Fifteen voltage taps and two thermistors in a row of 14 battery cells reach one 20-way socket through this part. Datum is the row's centre. Nickel tabs 7 mm wide are soldered on from |y| = 23 mm, or from 21 mm where they fork round a thermistor, to 32.8 mm: on the +y side at x = -173 to 137 in steps of 62, and at 173; on the -y side at x = -203.5, at -168 to 142 in steps of 62, and at 197. They shift by tenths of a millimetre. The thermistors sit at |y| = 23 mm in the tabs at x = -106 and 173. Each tap's line has a 1206 chip fuse of 0.375 A, soldered to this part: on the tab's pad at |y| = 20.4 mm, or on the trunk where the pad holds a thermistor. Films glued on above and below cover the trunk and the fused pads, and leave the arms free. Busbars begin at |y| = 33.5. Vents of 16 x 10 mm lie on y = 0 every 31 mm from x = -201.5. Pins for 2.5 mm holes stand at x = -170.5, -19 and 174, y = ±8.5. The socket's back is at x = -279.5, y = 22; M3 screws with 7 mm washers sit at (-280.5, 40.5) and (-283.5, 3.5). They hold a stiffener of 18 x 45 x 1.5 mm, glued under the tail with its middle at (-282, 22). Yearly: 50,000.

Nineteen lines in one flat part call for a printed circuit. I use FR4 only 0.2 mm thick, so that it bends, with a single etched copper layer to keep it cheap.

The trunk is 34 mm wide, with a 19 x 16 mm opening over each vent. Beside a locating hole 7.25 mm of trunk remains. Ten traces of 0.25 mm with 0.35 mm gaps need 5.65 mm, so half the lines pass on each side.

A straight arm would load the solder whenever a tab shifts. Each arm is therefore a hook 6 mm wide with a 4 mm slot between its legs, and 1.5 mm radii at its corners. It ends in a pad 11 mm wide. At the 13 fused pads the hooks can't do their work yet: the films bridge the 1 mm gap between pad and trunk, where a shift of 0.2 mm would strain them by 20%. Both films must be slit along this gap and up the pad's side away from the arm, to |y| = 31 mm. They still bond to the pad all round its fuse. FR4 is stiffer than a true flexible film, so the arms need a fatigue test.

The tail jogs 22 mm sideways to the socket. Its edge is cut back by 8 mm circles at the screws, so that the washers don't clamp the circuit.

CAD program (CadQuery, mm):

```python
"""Far circuit."""

import cadquery as cq

CELLS = 14
CELL_PITCH = 31
FAR, NEAR = 1, -1
CELL_X = [(i - (CELLS - 1) / 2) * CELL_PITCH for i in range(CELLS)]
JIG_D = 2.5
FLEX_T = 0.2
TRUNK_W, TRUNK_END = 34, 214
TAIL_OFFSET, JOG_FROM, JOG_TO, TAIL_END, TAIL_R = 22, -231.5, -249.5, -291, 3.5
TAIL_END_R = 1
TAIL_HOLE_D, TAIL_HOLE_X, TAIL_HOLE_PITCH, NEAR_HOLE_X = 1.5, -260.5, 28, -218
ARM_W, ARM_SLOT, ARM_ROOT_U, ARM_LOW, ARM_HIGH, ARM_R = 6, 4, 22.5, 18.5, 30.5, 1.5
ARM_RETURN_U = ARM_ROOT_U - ARM_W - ARM_SLOT
PAD_W = 11
PAD_LOW = 18  # a covered pad reaches further in, so the film bonds all round its fuse
VENT, EYE_D = (19, 16, 2), 5.5  # gas passage in the trunk over each cell's vent; rim of a locating hole
LOCATE_X, LOCATE_PITCH = (-170.5, -19, 174), 17
TAB_KNEE = 32.8
TAB_OFFSET, BRIDGE_TAB_OFFSET, OUTPUT_TAB_OFFSET = 13, -2, -4.5
SENSOR_TAPS = {FAR: (4, 13), NEAR: (3, 14)}  # taps with a thermistor, counted from 0 at the socket's end
RIGHT_TAPS = {FAR: range(1, 12, 2), NEAR: range(2, 11, 2)}  # taps offset toward +x from their busbar's middle
WINDOW_R = 1
STIFF_L = 18
STIFF_HOLES = [(1.5, 18.5), (-1.5, -18.5)]
WASHER_ROOM = 8  # the circuit is cut back further at these holes, to seat M3 screws on ISO 7089 washers
STIFF_X = TAIL_END + STIFF_L / 2


def row_taps(row):
    """The x, side, hand and sensor flag of each tap."""
    taps = []
    for n in range(CELLS + 1):
        if n == 0:
            bar_x, offset, hand = CELL_X[0], BRIDGE_TAB_OFFSET, 1
        elif n == CELLS:
            bar_x, offset, hand = CELL_X[-1], OUTPUT_TAB_OFFSET, -1
        else:
            offset = TAB_OFFSET if n in RIGHT_TAPS[row] else -TAB_OFFSET
            bar_x, hand = CELL_X[n] - CELL_PITCH / 2, 1
        taps.append((bar_x + offset, row if n % 2 else -row, hand, n in SENSOR_TAPS[row]))
    return taps


def rounded(plan):
    """The plate inside corners (x, y, radius)."""
    plate = cq.Workplane("XY").polyline([(x, y) for x, y, _ in plan]).close().extrude(FLEX_T)
    for x, y, r in plan:
        if r:
            plate = plate.edges(cq.selectors.NearestToPointSelector((x, y, FLEX_T / 2))).fillet(r)
    return plate


def arm_plan(sensor):
    """A hooked arm and its pad, on a stub of the trunk that rounds its root."""
    root, back, w, pad, edge = ARM_ROOT_U, ARM_RETURN_U, ARM_W / 2, PAD_W / 2, TRUNK_W / 2
    heel = [(-pad, ARM_LOW)] if sensor else [(-pad, PAD_LOW), (pad / 2, PAD_LOW), (pad, ARM_LOW)]
    hook = [(root + w, edge), (root + w, ARM_HIGH), (back - w, ARM_HIGH), (back - w, ARM_LOW + ARM_W),
            (pad, ARM_LOW + ARM_W), (pad, TAB_KNEE), (-pad, TAB_KNEE), *heel, (back + w, ARM_LOW),
            (back + w, ARM_HIGH - ARM_W), (root - w, ARM_HIGH - ARM_W), (root - w, edge)]
    stub = [(root - ARM_W, edge), (root - ARM_W, edge - w), (root + ARM_W, edge - w), (root + ARM_W, edge)]
    return [(u, v, 0) for u, v in stub] + [(u, v, ARM_R) for u, v in hook]


def vent_window(x, eye_points):
    """The gas passage at x, less the rims of the locating holes that reach into it."""
    length, width, vent_r = VENT
    window = (
        cq.Workplane("XY", origin=(x, 0, 0))
        .box(length, width, FLEX_T, centered=(True, True, False))
        .edges("|Z")
        .fillet(vent_r)
    )
    near = [(eye_x, eye_y) for eye_x, eye_y in eye_points if abs(eye_x - x) < length / 2]
    if not near:
        return window

    def at_eye(edge):
        return any((edge.Center() - cq.Vector(eye_x, eye_y, FLEX_T / 2)).Length < EYE_D / 2 + FLEX_T
                   for eye_x, eye_y in near)

    eyes = cq.Workplane("XY").pushPoints(near).circle(EYE_D / 2).extrude(FLEX_T)
    return window.cut(eyes).edges("|Z").filter(at_eye).fillet(WINDOW_R)


def circuit(row):
    half, end = TRUNK_W / 2, TAIL_OFFSET
    trunk = [(TRUNK_END, -half), (TRUNK_END, half), (JOG_FROM, half), (JOG_FROM, end + half),
             (TAIL_END, end + half), (TAIL_END, end - half), (JOG_TO, end - half), (JOG_TO, -half)]
    flex = rounded([(x, row * y, TAIL_END_R if x == TAIL_END else TAIL_R) for x, y in trunk])
    for tap_x, side, hand, sensor in row_taps(row):
        flex = flex.union(rounded([(tap_x + hand * u, side * v, r) for u, v, r in arm_plan(sensor)]))

    eye_points = [(x, y) for x in LOCATE_X for y in (-LOCATE_PITCH / 2, LOCATE_PITCH / 2)]
    for x in CELL_X:
        flex = flex.cut(vent_window(x, eye_points))

    tail_holes = [(TAIL_HOLE_X, row * TAIL_OFFSET + y) for y in (-TAIL_HOLE_PITCH / 2, TAIL_HOLE_PITCH / 2)]
    if row == NEAR:
        tail_holes.append((NEAR_HOLE_X, 0))
    return (
        flex
        .pushPoints(eye_points).circle(JIG_D / 2).cutBlind(FLEX_T)
        .pushPoints(tail_holes).circle(TAIL_HOLE_D / 2).cutBlind(FLEX_T)
        .pushPoints([(STIFF_X + x, row * TAIL_OFFSET + y) for x, y in STIFF_HOLES])
        .circle(WASHER_ROOM / 2).cutBlind(FLEX_T)
    )


row = FAR

result = circuit(row)
```
